150 a year. We need a fuselage frame that takes the rear half of a drone's rear leg mounting and spreads it into the hull.

Measure x from the centre line and z from the ground, in mm. The hull's inside half width is 111 at z 335, 97 at 255 and 80 at 209; the keel is at 188. Tapes 20 wide and 0.3 thick line the keel and the hull's upper edges at z 338. Stay below z 338.

The leg mounting has two tongues, 20 wide and 6 high, centred at x ±40, z 201. Each pushes up with 76 N in a landing at three times the aircraft's weight.

A radio shelf, 108 wide, starts here with its underside at z 293.5. Two 8 mm tubes end here at x ±90, z 284. Motor leads cross at x ±6, z 262 to 268, and signal leads at x -46 to 0, z 303 to 322.

Landing load comes first: two tongues push up near the keel, and the hull's flanks have to take it. I keep the sheet whole for 32 mm above the tongues. As a beam held at x 80, it sees 76 N × 40 mm = 3.0 N m, which is about 12 MPa in a 1.5 mm sheet. Bearing under a tongue is under 3 MPa.

Phenolic laminate is stiff and light enough for this, and laser cutting gives outline and mortises in one go. The mortises are 20.25 by 6.25.

Above that web there are two openings. One, 112 by 44, passes the motor leads. The other is 118 wide and starts at z 293.5, so that the shelf lies on its lower edge and the signal leads run over it. The tubes sit in 8.25 holes. Notches clear the tapes at the keel and the upper edges.

The model, in build123d:

```python
"""Leg frame, drawn flat: x is measured from the centre line, y is the height above the ground (the brief's z), and z runs forward from the frame's rear face."""

import math
from bisect import bisect
from collections import namedtuple
from build123d import *

SIDES = (1, -1)
PLATE, FITTING = 1.5, 10  # ribs and frames; aluminium hardpoints
TAPE = (20, 0.3)
SEAM = 0.085  # half the glue line between two rims
BOND, SPIGOT_BOND = 0.15, 0.5  # bond line round a rib, and round a printed spigot
CUT_PLAY = 0.25
Panel = namedtuple("Panel", "upper lower x0 x1 lead0 lead1 trail0 trail1")
UPPER = (((0.003, 0.045), (0.13, 0.112)), 0.165)
LOWER = (((0.002, 0.024), (0.07, 0.036)), 0.05)
EDGE = 1.5
WING_Z = 366
CENTRE = Panel(UPPER, LOWER, 0, 620, 428, 486, 746, 748)
ROOT_RIB_X = 124
ROOT_SEAT_Z = -6
WING_PIN = 6
WING_PIN_Z = 2
WING_TENON = (23, 31)
WING_BLOCK_SCREWS = (17, 37)
SADDLE_SEAL = (6, 15)
SEAL_SQUEEZE = 1.2
POD_WALL, NOSE_WALL, POD_END, NOSE_Z = 0.9, 1.1, 1062, 252
NOSE_RISE, REAR_FALL, REAR_START = 13, 9, (700, 360)
POD = [(0, 10, 252, 244), (12, 35, 255, 233), (35, 61, 260, 217), (80, 90, 270, 200), (150, 116, 287, 187), (240, 132, 307, 180), (340, 140, 331, 179),
       (446, 146, 355, 179), (560, 146, 357, 179), (700, 140, 357, 179), (780, 128, 347, 179), (860, 107, 335, 192), (960, 78, 319, 229), (1030, 54, 308, 254), (POD_END, 38, 303, 265)]
NOSE_DECK = [(2.1, 9, 0.6), (18, 26, 0.6), (46, 45, 0.6), (96, 64, 0.6), (172, 78, 0.6), (264, 79, 0.6), (363, 61, 0.6), (430, 45, 0.62), (462, 36, 0.76), (484, 30, 0.98)]
REAR_DECK = [(26, 5.2, 0.62), (59, 9.5, 0.62), (158, 21, 0.62), (258, 29, 0.62), (328, 34.5, 0.6), (360.5, 35, 0.58)]
FRAMES = (108, 237.5, 461.5, 691, 838, 985)
TRAY_Z, DECK_Z, DECK_HALF, SHELF_Z, SHELF_HALF, GIMBAL_PLATE_Z = 201.5, 315.5, 100, 293.5, 54, 235
LONGERON = (90, 284)
LONGERON_D = 8
PACK = (140, 150, 100)
PACK_PLAY = 4
PACK_PLUG = (26, 12)
PACK_PLUG_AT = (22, 452, 338)
PIN_PLATE_SCREWS = (-18, -36)
LINING = POD_WALL + BOND  # the depth of what is bonded into the shells
LEG_BLOCK = (100, 60, 6)
LEG_BLOCKS_Z = (188, 198)
LEG_TENON = 20


def sin(angle):
    return math.sin(math.radians(angle))


def cos(angle):
    return math.cos(math.radians(angle))


def closed(*runs):
    """An outline of runs of points: four or more are a Bezier curve, fewer are corners."""
    runs = [[Vector(p) for p in run] for run in runs]
    edges = []
    for run, following in zip(runs, runs[1:] + runs[:1]):
        edges += [Edge.make_bezier(*run)] if len(run) > 3 else [Edge.make_line(a, b) for a, b in zip(run, run[1:])]
        if (run[-1] - following[0]).length > 1e-6:
            edges.append(Edge.make_line(run[-1], following[0]))
    return Wire(edges)


def faired(rows, at):
    """The sizes at a place, on curves through the rows that never overshoot them."""
    at = min(max(at, rows[0][0] - 0.3), rows[-1][0] + 0.3)
    k = min(max(bisect([r[0] for r in rows], at) - 1, 0), len(rows) - 2)

    def slope(i, j):
        p, q = ((rows[n + 1][j] - rows[n][j]) / (rows[n + 1][0] - rows[n][0]) for n in (max(i - 1, 0), min(i, len(rows) - 2)))
        return 2 * p * q / (p + q) if p * q > 0 else 0

    h = rows[k + 1][0] - rows[k][0]
    t = (at - rows[k][0]) / h
    return [(1 + 2 * t) * (1 - t) ** 2 * rows[k][j] + t * (1 - t) ** 2 * h * slope(k, j) + t * t * (3 - 2 * t) * rows[k + 1][j] + t * t * (t - 1) * h * slope(k + 1, j) for j in range(1, len(rows[0]))]


def within(size, at, wall):
    """What is left of a size that changes along a shell, inside its wall."""
    return min(size(at + wall * sin(a)) - wall * cos(a) for a in range(-80, 81, 5)) if wall else size(at)


def bezier(points, t):
    n = len(points) - 1
    return sum(math.comb(n, k) * t ** k * (1 - t) ** (n - k) * p for k, p in enumerate(points))


def place_on(points, axis, value):
    """Where a Bezier curve has this first or second coordinate."""
    low, high, rising = 0, 1, points[-1][axis] > points[0][axis]
    for _ in range(20):
        t = (low + high) / 2
        low, high = (t, high) if (bezier([p[axis] for p in points], t) < value) == rising else (low, t)
    return t


def curve_at(points, axis, value):
    return [bezier([p[j] for p in points], place_on(points, axis, value)) for j in (0, 1)]


def inset(points, walls):
    """The points of the Bezier curve that runs a wall further to the right; walls: where it faces along u, and along v."""
    outer, last = [complex(*p) for p in points], len(points) - 1
    tangents = [bezier([b - a for a, b in zip(outer, outer[1:])], k / last) for k in range(last + 1)]
    shifts = [0j] * len(points)
    for k, tangent in list(enumerate(tangents)) * 12:
        normal = -1j * tangent / abs(tangent)
        shifts[k] += normal * (walls[0] * normal.real ** 2 + walls[1] * normal.imag ** 2 - (bezier(shifts, k / last) / normal).real)
    return [((p + s).real, (p + s).imag) for p, s in zip(outer, shifts)]


def spot(d, x, y):
    return Face(Wire.make_circle(d / 2, Plane((x, y, 0))))


def rounded(points, radius):
    face = Face(Wire.make_polygon(points))
    return face.fillet_2d(radius, face.vertices())


def slot(width, length, radius, x=0, y=0):
    return rounded([(x + a * width / 2, y + b * length / 2) for a, b in ((-1, -1), (1, -1), (1, 1), (-1, 1))], radius)


def plate(outline, thickness, openings=(), lugs=()):
    """A flat piece: its outline, the lugs that stand on it, and its openings."""
    with BuildPart() as part:
        with BuildSketch():
            add(outline)
            for lug in lugs:
                add(lug)
            for opening in openings:
                add(opening, mode=Mode.SUBTRACT)
        extrude(amount=thickness, dir=(0, 0, 1))
    return part.part


def strip(u, v):
    return Face(Wire.make_polygon([(u[0], v[0]), (u[1], v[0]), (u[1], v[1]), (u[0], v[1])]))


def common(a, b):
    return list(a.intersect(b).faces())


def edges_at(panel, x):
    t = ((abs(x) if panel is CENTRE else x) - panel.x0) / (panel.x1 - panel.x0)
    return panel.lead0 + t * (panel.lead1 - panel.lead0), panel.trail0 + t * (panel.trail1 - panel.trail0)


def profile(panel, up, lead, trail, wall=0.0, rim=SEAM):
    """Half a section: five points of its curve, the end of its flank and the foot of its trailing edge."""
    (nose, slope), chord = panel.upper if up > 0 else panel.lower, trail - lead
    points = [(0, 0), *((u * chord, v * chord) for u, v in nose), *((u * chord, EDGE + slope * chord * (1 - u)) for u in (0.38, 0.72, 1)), (chord + 0.05, 0)]
    if wall:
        tail = chord - wall
        points = [*inset(points[:5], (wall, wall)), (tail, EDGE + slope * wall - wall * math.hypot(1, slope)), (tail + 0.05, 0)]
    if wall > 2:
        points[1] = (wall + 0.5, max(points[1][1], 0.3))
    return [(lead + u, up * (v if 0 < k < 6 else rim)) for k, (u, v) in enumerate(points)]


def surface_z(panel, x, y, up=1, wall=0.0):
    points = profile(panel, up, *edges_at(panel, x), wall)
    curve = [[bezier([p[j] for p in points[:5]], k / 200) for j in (0, 1)] for k in range(201)] + [points[5]]
    k = bisect([p[0] for p in curve], y)
    (y0, z0), (y1, z1) = curve[k - 1], curve[k]
    return z0 + (z1 - z0) * (y - y0) / (y1 - y0)


def deck_frame(deck):
    return Pos(0, 0, NOSE_Z) * Rot(NOSE_RISE, 0, 0) if deck == "nose" else Pos(0, *REAR_START) * Rot(-REAR_FALL, 0, 0)


def hull_curve(y, wall=0.0):
    """From a little above the chine down to the keel."""
    width, chine, keel = faired(POD, y)
    depth, square = chine - keel, (width / max(row[1] for row in POD)) ** 4
    above, lean, fall = 1 + 0.04 * depth, min(0.16, 0.2 * width / depth), (0.7 + 0.12 * square) * depth
    bilge = width - lean * depth
    curve = [(width + lean * above, chine + above), (width - lean * fall, chine - fall), (bilge * (0.97 + 0.03 * square), keel + 0.016 * width + 0.03 * depth * (1 - square)),
             (bilge * (0.7 + 0.12 * square), keel + 0.011 * width), (0, keel)]
    if wall:
        curve = inset(curve, (width - within(lambda v: faired(POD, v)[0], y, wall), -keel - within(lambda v: -faired(POD, v)[2], y, wall)))
    return [*curve[:-1], (0, curve[-1][1])]


def deck_curve(deck, s, wall=0.0):
    """From the crown down to the chine."""
    rows = NOSE_DECK if deck == "nose" else REAR_DECK
    pitch, start = (NOSE_RISE, 0) if deck == "nose" else (REAR_FALL, REAR_START[0])
    sizes = (lambda v: faired(POD, start + max(v, rows[0][0] - 0.15) * cos(pitch))[0], lambda v: faired(rows, v)[0])
    (width, height), full = (size(s) for size in sizes), faired(rows, s)[1]
    curve = [(0, height), (0.92 * full * width, height), (width * (0.8 + 0.2 * full), full * height), (width, 2 * SEAM)]
    return inset(curve, [size(s) - within(size, s, wall) for size in sizes]) if wall else curve


def hull_face(y, wall):
    side = hull_curve(y, wall)
    return Face(closed(side, [(-x, z) for x, z in side[::-1]]))


def opening(half, z0, z1, x=0):
    return slot(2 * half, z1 - z0, 4, x, (z0 + z1) / 2)


def pack_window():
    """The rear pack slides through it, with room to swell."""
    return strip((-PACK[0] / 2 - PACK_PLAY, PACK[0] / 2 + PACK_PLAY), (TRAY_Z, TRAY_Z + PLATE + PACK[2] + PACK_PLAY))


def longeron_holes():
    return [spot(LONGERON_D + CUT_PLAY, s * LONGERON[0], LONGERON[1]) for s in SIDES]


def cable_ways(x=100):
    return [opening(13, 230, 268, s * x) for s in SIDES]


def mortise(half, z):
    """For a tray or deck that passes through a frame."""
    return strip((-half - CUT_PLAY, half + CUT_PLAY), (z, z + PLATE + CUT_PLAY / 2))


def leg_mortises(z):
    width, _, thick = LEG_BLOCK
    return [slot(LEG_TENON + CUT_PLAY, thick + CUT_PLAY, 0.1, s * (width - LEG_TENON) / 2, z + thick / 2) for s in SIDES]


def seam_notches(y, thick=PLATE):
    """Where the tapes behind keel and chines cross a frame."""
    (width, depth), (half, chine, _) = TAPE, faired(POD, y)
    floor = max(curve_at(hull_curve(at, LINING), 0, width / 2)[1] for at in (y, y + thick))
    chines = [strip((s * (half - 12), s * 200), (chine - width / 2 - 3, 400)) for s in SIDES] * any(a < y < b for a, b in ((90, 445), (725, 1030)))
    return [strip((-width / 2 - 0.5, width / 2 + 0.5), (100, floor + depth + 0.4)), *chines]


def on_deck(deck, y, wall, t):
    """A point of a deck's section at y, from the crown (0) to the chine (1)."""
    s = y - deck_frame(deck).position.Y
    for _ in range(6):
        x, z = (bezier([p[j] for p in deck_curve(deck, s, wall)], t) for j in (0, 1))
        at = (deck_frame(deck) * Pos(x, s, z)).position
        s += y - at.Y
    return x * (t > 0), at.Z


def arch(deck, y, wall, foot, last=1):
    """A deck's section at y, closed by a level line at the height of foot."""
    half = [on_deck(deck, y, wall, last * k / 10) for k in range(11)]
    crown, (x, z) = Edge.make_spline([(-x, z) for x, z in half[:0:-1]] + half), half[-1]
    ends = [(x, z), (x - 0.2 * (z - foot), foot), (0.2 * (z - foot) - x, foot), (-x, z)]
    return Face(Wire([crown, *(Edge.make_line(a, b) for a, b in zip(ends, ends[1:]))]))


def under_wing(y):
    return WING_Z + surface_z(CENTRE, ROOT_RIB_X, y, -1)


def wing_block_seats():
    """In the rear wing frame: a mortise and two screws for each block, and a notch for each saddle seal."""
    top, (a, b), seal = WING_Z + ROOT_SEAT_Z, WING_TENON, under_wing(FRAMES[3]) + SEAL_SQUEEZE - SADDLE_SEAL[1]
    x = curve_at(hull_curve(FRAMES[3], POD_WALL), 1, seal)[0] - SADDLE_SEAL[0]
    return [face for s in SIDES for face in (slot(FITTING + CUT_PLAY, b - a + CUT_PLAY, 0.1, s * ROOT_RIB_X, top - (a + b) / 2), strip((s * x, s * 200), (seal, 400)),
                                             *(spot(3.4, s * ROOT_RIB_X, top - drop) for drop in WING_BLOCK_SCREWS))]


def pod_frame(number):
    """Bulkheads, from the nose aft; trays and decks pass through them. The second is the packs' front stop."""
    y = FRAMES[number]
    at, chine = y + PLATE * (y > 500), faired(POD, y)[1]
    tubes, (x, _, z) = longeron_holes(), PACK_PLUG_AT
    sockets = [slot(PACK_PLUG[0] + CUT_PLAY, PACK_PLUG[1] + CUT_PLAY, 2, s * x, z) for s in SIDES]
    top, openings = [(chine - 3, [opening(55, GIMBAL_PLATE_Z, 264), opening(30, 208, 226)]),
                     (chine - 3, [mortise(PACK[0] / 2, TRAY_Z), opening(40, 211, 227), mortise(50, GIMBAL_PLATE_Z), *tubes, *cable_ways(95)]),
                     (chine, [pack_window(), mortise(DECK_HALF, DECK_Z), *sockets, *(opening(24, 326, 360, s * 78) for s in SIDES), *tubes, *cable_ways()]),
                     (chine, [opening(76, TRAY_Z, 304), opening(105, DECK_Z, 346), *tubes, *wing_block_seats()]),
                     (chine - 3, [opening(56, 236, 280), opening(59, SHELF_Z, 326), *leg_mortises(LEG_BLOCKS_Z[1]), *tubes]),
                     (chine - 1, [mortise(SHELF_HALF, SHELF_Z), opening(40, SHELF_Z, 308), opening(30, 256, 284)])][number]
    outline = common(hull_face(at, POD_WALL + (BOND if number in (2, 3) else BOND / 3)), strip((-200, 200), (100, top)))[0]
    if number != 2:
        return plate(outline, PLATE, [*openings, *seam_notches(y)])
    crown = arch("nose", y, NOSE_WALL + SPIGOT_BOND, chine - 10, 0.97)
    pins = [spot(d, s * ROOT_RIB_X, WING_Z + WING_PIN_Z + z) for s in SIDES for d, z in ((WING_PIN + 1, 0), *((3.4, z) for z in PIN_PLATE_SCREWS))]
    return plate(outline, PLATE, [*openings, *pins, *seam_notches(y)], [crown])


result = pod_frame(4)
```
